- Right half of the handle of an electronic hand pipette. The other half meets it at the middle plane.
- Datum: pipette axis, y = 0 at the handle's foot.
- The handle hangs over the index finger by its upper rear.
- It holds an inner frame: flange 15.6 mm across at y 5 to 6.8, tube 12.2 mm up to y 18.6, then a motor cradle 17.8 mm across to y 37.9. A deck 20 mm wide and 1.4 mm thick, level with the axis, runs on to y 94.9. Along it, to y 64.3, lies a channel 8.6 mm wide, from 2.7 mm in front of the axis to 4.1 mm behind it. The motor's leads leave the cradle's top 5.9 mm in front of the axis.
- Tip loading pushes the frame up with 80 N, shared by both halves.
- A 2.5 mm rod runs 9.3 mm in front of the axis. Its return spring, 3.5 mm across, stands at y 39.6.
- A 1 mm circuit board lies across the handle at y 96.5 and reaches 28 mm behind the axis, with a USB socket at its end. Plugging in takes 10 N.
- A separate front cover fills the front from about y 40 to 106.
- Leaving the handle: a 15.8 mm nut and the rod at the foot, and a 7 mm knob bushing at the top, 2.3 mm in front of the axis. Two charging studs under the board, 8 mm apart and 18.7 mm behind the axis, end at y 94.9 and are reached from below.
- Wiped with 70% ethanol. 10,000 a year.

The finger support becomes a hook that curves back and down. Split at the middle plane and pulled sideways, it has no undercut, so a plain two-part mould in PC-ABS will do. The wall is 2 mm. Beside the USB plug's opening a solid hook would be about 5 mm thick, so its side would sink and might hold voids. A pocket about 3 mm deep, sunk sideways from the opening's side face, leaves 2 mm there too.

Bulkheads, 1.2 mm thick at the parting, do the holding. One sits just above the frame's flange and takes the loading push; the next lies just under the motor cradle, so the frame can't drop either. The fourth, at y 38.4 to 39.6, seats the rod's spring. Ribs form a slot for the cross board, closed at its end to take the push of the plug.

Three bosses, 4.2 mm across with 1.45 mm pilot holes 6.3 mm deep, take tapping screws from the other half. They run into the nearest wall. A lip 0.75 mm thick and 1.2 mm high lines up the seam. The edges of the USB plug's opening lean 3°, so that the mould's halves can shut on them.

The part in build123d (millimetres):

```python
"""Right shell."""

from functools import cache
from itertools import accumulate, pairwise
from math import cos, dist, pi, radians, sin, tan
from build123d import *

DRAFT, PLAY, LIP = 0.6, 0.1, 1.2
SHUT_OFF = 3  # the draft of faces on which the mould's halves shut
PILOT_D = 1.45
CLEAR_D = 2
COUNTERBORE_D = 3.5
BOSS_D = 4.2
SEAT_BOSS_D = 5.7
HANDLE_SCREW = 10
HANDLE_SEAT = 4.5
NUT_D = 15.8
NUT_TOP = 5
HANDLE = [
    (0, 12.7, 0, -11.5, 11.5, 2.1, 1),
    (20, 14, 20, -12.5, 12.2, 2.4, 0),
    (40, 15, 40, -13, 12.8, 2.8, 0),
    (60, 16.2, 60, -14, 13.6, 3.1, 0),
    (80, 16.5, 77, -14.2, 14.2, 3.2, 0),
    (94, 16.5, 86, -14.2, 14.3, 3.2, 0),
    (104, 16.5, 90, -14.5, 14.3, 3.3, 0),
    (108.5, 16.5, 91.5, -15, 14.3, 3.6, 0),
    (108.5, 11, 92.5, -16, 14.3, 3.8, 0),
    (108.5, -2, 93, -17.5, 14.2, 3.8, 0),
    (109, -21, 93.5, -21, 13.7, 3.8, 0),
    (104, -28, 93, -25.5, 12, 3.5, 0),
    (98.5, -33.5, 91, -29, 10.7, 3.3, 0),
    (94, -37, 88.5, -32, 9.5, 3.2, -2),
    (91, -37, 88.5, -35, 7.5, 3, -2),
]
WALL, LEDGE, RIB, SECTIONS = 2, 1.05, 1.2, 80
FASCIA_EDGE = [(40, 15), (41, 13), (44, 11.4), (56, 8.8), (72, 5.8), (88, 4.3), (99, 3.8), (102.5, 5), (104.3, 9), (106.3, 16)]
SHELL_SCREWS = [(12.5, -8.6), (54, -9), (104, -12)]
CONTACT_Z = -18.7
CONTACT_OPENING = (15, 6.6)
KNOB_Z = 2.3
ROD_D = 2.5
ROD_Z = 9.3
ROD_SPRING_Y = 39.6
FRAME_WALL, FRAME_FLANGE, TUBE_D, DECK_HALF, DECK_T, DECK_RIB_Y = 1.4, 1.8, 12.2, 10, 1.4, 92.4
MOTOR_D = 15
MOTOR_Y = 20
MOTOR_LENGTH = 16.5
FLAG_SIDE = 5.4
CRADLE_TOP = MOTOR_Y + MOTOR_LENGTH + FRAME_WALL
BOARD_T = 1
TOP_BOARD_Y = 96.5
USB_Z = -28.2
TOP_BOARD = [(8.2, -6.8), (8.2, -2.6), (8.8, -2), (10.5, -2), (10.5, 11), (8, 15), (8, 22), (6, -USB_Z)]  # right edge: x, and depth behind the axis
BUSHING_D = 7


def across(y):
    """The plane square to the pipette's axis at y, facing the knob."""
    return Plane((0, y, 0), x_dir=(1, 0, 0), z_dir=(0, 1, 0))


def span(u0, u1, v0, v1, radius=0):
    """A rectangle in the open sketch, given by its edges."""
    with Locations(((u0 + u1) / 2, (v0 + v1) / 2)):
        RectangleRounded(u1 - u0, v1 - v0, radius) if radius else Rectangle(u1 - u0, v1 - v0)


def turned(*profile):
    """The solid of a profile of (radius, y) about the pipette's axis."""
    with BuildPart() as part:
        with BuildSketch():
            Polygon(*profile, align=None)
        revolve(axis=Axis.Y)
    return part.part


def round_bar(d, y0, y1):
    return turned((0, y0), (d / 2, y0), (d / 2, y1), (0, y1))


def screw_holes(plane, places, depth, seat=None, pilot=PILOT_D):
    """Pilot holes from a parting plane, or with a seat, clearance holes and counterbores."""
    with BuildPart() as part:
        with BuildSketch(plane.offset(-1)), Locations(*places):
            Circle((CLEAR_D if seat else pilot) / 2)
        extrude(amount=(seat or depth) + 1, taper=DRAFT)
        if seat:
            with BuildSketch(plane.offset(seat)), Locations(*places):
                Circle(COUNTERBORE_D / 2)
            extrude(amount=15, taper=-DRAFT)
    return part.part


def handle_ring(before, row, after, inset):
    """Points round one row of the handle, set in by inset; y and z stand as one complex number."""
    ways = [(way := complex(*after[k:k + 2]) - complex(*before[k:k + 2])) / abs(way) for k in (0, 2)]
    front, rear = complex(*row[:2]) - 1j * inset * ways[0], complex(*row[2:4]) + 1j * inset * ways[1]
    half, n, lean = row[4] - inset, row[5], tan(radians(row[6]))
    for k in range(-12, 21):
        c, s = cos(k * pi / 16), sin(k * pi / 16)
        out = (abs(c) ** n + abs(s) ** n) ** (-1 / n)
        x = half * s * out
        side = (front + rear + (front - rear) * c * out) / 2 + x * lean * ways[0]
        yield x, side.real, side.imag


@cache
def handle_body(inset=0):
    """Grip and hook as one smooth solid; with inset, the room in it."""
    rows = HANDLE
    for _ in range(6):  # rounds the corners between the rows
        rows = [rows[0], *([u + (v - u) * t for u, v in zip(a, b)] for a, b in pairwise(rows) for t in (0.25, 0.75)), rows[-1]]
    rings = [list(handle_ring(*three, inset)) for three in zip([rows[0], *rows], rows, [*rows[1:], rows[-1]])]
    run = [0, *accumulate(sum(map(dist, a, b)) / len(a) for a, b in pairwise(rings))]
    even = [rings[sum(r <= inset + (run[-1] - 2.3 * inset) * k / SECTIONS + 1e-6 for r in run) - 1] for k in range(SECTIONS + 1)]
    skin = Face.make_surface_from_array_of_points(even, tol=0.02, min_deg=3)
    return Solid(Shell([skin, *(Face(Wire([edge])) for edge in skin.edges() if edge.is_closed)]))


def fascia_region(gap=0):
    """What the fascia takes of the handle, less a gap."""
    sections = []
    for x in (-26, 0, 26):
        inset = gap + abs(x) * tan(radians(1))
        edge = [(y + inset * (1 - 2 * (y - FASCIA_EDGE[0][0]) / 66), z + inset) for y, z in FASCIA_EDGE]
        with BuildSketch(Plane.YZ.offset(x)) as sketch:
            with BuildLine():
                Spline(*edge)
                Polyline(edge[-1], (edge[-1][0] + 3.5, 30), (edge[0][0] - 1.5, 30), edge[0])
            make_face()
        sections.append(sketch.sketch)
    return Solid.make_loft([s.wire() for s in sections], ruled=True)


def slab(x0, x1):
    return Solid.make_box(x1 - x0, 200, 200, Plane((x0, -50, -100)))


def shell_openings():
    """For the nut and the rod, the knob bushing, the charging contacts and a USB micro-B plug."""
    socket, side, (width, height) = TOP_BOARD_Y + BOARD_T, Plane.YZ.offset(-2), CONTACT_OPENING
    with BuildPart() as part:
        with BuildSketch(side):  # its edges lean, for the mould's halves to shut on
            span(88, TOP_BOARD_Y, CONTACT_Z - height / 2, CONTACT_Z + height / 2)
        extrude(amount=width / 2 + 2, taper=SHUT_OFF)
        fillet(part.edges().filter_by(Axis.Y).group_by(Axis.X)[-1], 2)
        with BuildSketch(across(-1)):
            Circle(NUT_D / 2 + 0.25)
            span(-1.6, 1.6, -ROD_Z - ROD_D / 2 - 0.2, 0, 0.3)
        extrude(amount=WALL + 1.6)
        with Locations((0, 0, KNOB_Z)):
            add(round_bar(BUSHING_D + 0.2, 104, 110))
        for half, y0, y1, z0, z1, draft in ((5.8, -3.3, 6, -12, -1.3, SHUT_OFF), (4.3, -0.6, 3.3, -3, 1, 1)):  # plug and socket
            with BuildSketch(side):
                span(socket + y0, socket + y1, USB_Z + z0, USB_Z + z1)
            extrude(amount=half + 2, taper=draft)
    return part.part


def cradle_section(radius, height):
    """A U that is open to the front, in the open sketch."""
    Circle(radius)
    with Locations((0, -radius)):
        Rectangle(2 * radius, 2 * radius)
    with Locations((0, -height - 10)):
        Rectangle(30, 20, mode=Mode.SUBTRACT)


seat = None

side, top_board = Plane.YZ, (TOP_BOARD_Y, TOP_BOARD_Y + BOARD_T)
with BuildPart() as inside:
    with BuildSketch(side):  # bulkheads round the frame's tube and the motor; one seats the rod's spring
        for y in (NUT_TOP + FRAME_FLANGE + PLAY, MOTOR_Y - FRAME_WALL - RIB - PLAY, MOTOR_Y + MOTOR_LENGTH / 2, ROD_SPRING_Y - RIB):
            span(y, y + RIB, -20, 20)
        span(top_board[0] - 3.2, top_board[1] + 6, -40, USB_Z - 0.2)
        for (y, z), (dy, dz) in zip(SHELL_SCREWS, ((0, -4), (0, -4), (4, 0))):  # screw bosses run into the nearest wall
            SlotCenterPoint((y + dy, z + dz), (y, z), SEAT_BOSS_D if seat else BOSS_D)
    ribs = extrude(amount=16, mode=Mode.PRIVATE).solids()
    add([rib.draft(rib.faces() - rib.faces().filter_by(side), side, -DRAFT) for rib in ribs])
    with BuildSketch(side.offset(9)):  # a slot for the top board, whose end takes the push of the plug
        span(top_board[0] - RIB - PLAY, top_board[1] + RIB + PLAY, -8, PLAY + RIB - TOP_BOARD[3][1])
        with Locations((sum(top_board) / 2, PLAY - TOP_BOARD[3][1] - 6)):
            Rectangle(BOARD_T + 2 * PLAY, 12, mode=Mode.SUBTRACT)
        span(DECK_RIB_Y, DECK_RIB_Y + RIB, -3, 3)  # holds the end of the frame's deck
    with BuildSketch(side.offset(6.6)):  # backs the top board beside the charging contacts
        span(top_board[1] + PLAY, top_board[1] + RIB + PLAY, CONTACT_Z - 2, CONTACT_Z + 4)
    extrude(amount=8, taper=-DRAFT)
    add(round_bar(TUBE_D + PLAY, 0, MOTOR_Y), mode=Mode.SUBTRACT)
    add(round_bar(MOTOR_D + PLAY, MOTOR_Y, CRADLE_TOP), mode=Mode.SUBTRACT)
    with BuildSketch(across(MOTOR_Y)):
        cradle_section(MOTOR_D / 2 + FRAME_WALL + 0.06, 2.9)
        span(-2.5, 2.5, -ROD_Z - 1.5, 0, 0.5)
    extrude(amount=MOTOR_LENGTH, mode=Mode.SUBTRACT)
    with BuildSketch(side):
        span(CRADLE_TOP, DECK_RIB_Y + RIB + 0.5, -DECK_T / 2 - 0.16, DECK_T / 2 + 0.16)
    extrude(amount=DECK_HALF + PLAY, taper=DRAFT, mode=Mode.SUBTRACT)
    with BuildSketch(side):  # passes the frame's channel and the motor's leads
        span(CRADLE_TOP, CRADLE_TOP + 5, -FLAG_SIDE / 2 - FRAME_WALL - 0.5, ROD_Z - 2.5)
    extrude(amount=FLAG_SIDE / 2 + FRAME_WALL + 0.5, taper=DRAFT, mode=Mode.SUBTRACT)
    with BuildSketch(side.offset(5)):  # a pocket beyond the side face of the USB plug's opening, down to the hook's wall
        span(top_board[1] - 2.8, top_board[1] + 8, -42, USB_Z - 1.8)
    extrude(amount=12, taper=DRAFT, mode=Mode.SUBTRACT)
with BuildPart() as part:
    add(handle_body() & slab(0 if seat else -LIP, 20))
    add(handle_body(WALL), mode=Mode.SUBTRACT)
    add(inside.part & handle_body(WALL - 0.5))
    if seat:
        add((slab(-1, LIP + PLAY) & handle_body(LEDGE - PLAY)) - handle_body(WALL + PLAY), mode=Mode.SUBTRACT)
    else:
        add(slab(-2 * LIP, 0) - (handle_body(LEDGE) - handle_body(WALL - 0.2)), mode=Mode.SUBTRACT)
    add(fascia_region(), mode=Mode.SUBTRACT)
    add(shell_openings(), mode=Mode.SUBTRACT)
    with Locations((0, 0, ROD_Z)):
        add(round_bar(ROD_D + 0.3, NUT_TOP, ROD_SPRING_Y + 1), mode=Mode.SUBTRACT)
    add(screw_holes(side, SHELL_SCREWS, HANDLE_SCREW - HANDLE_SEAT + 0.8, seat), mode=Mode.SUBTRACT)

result = part.part
```
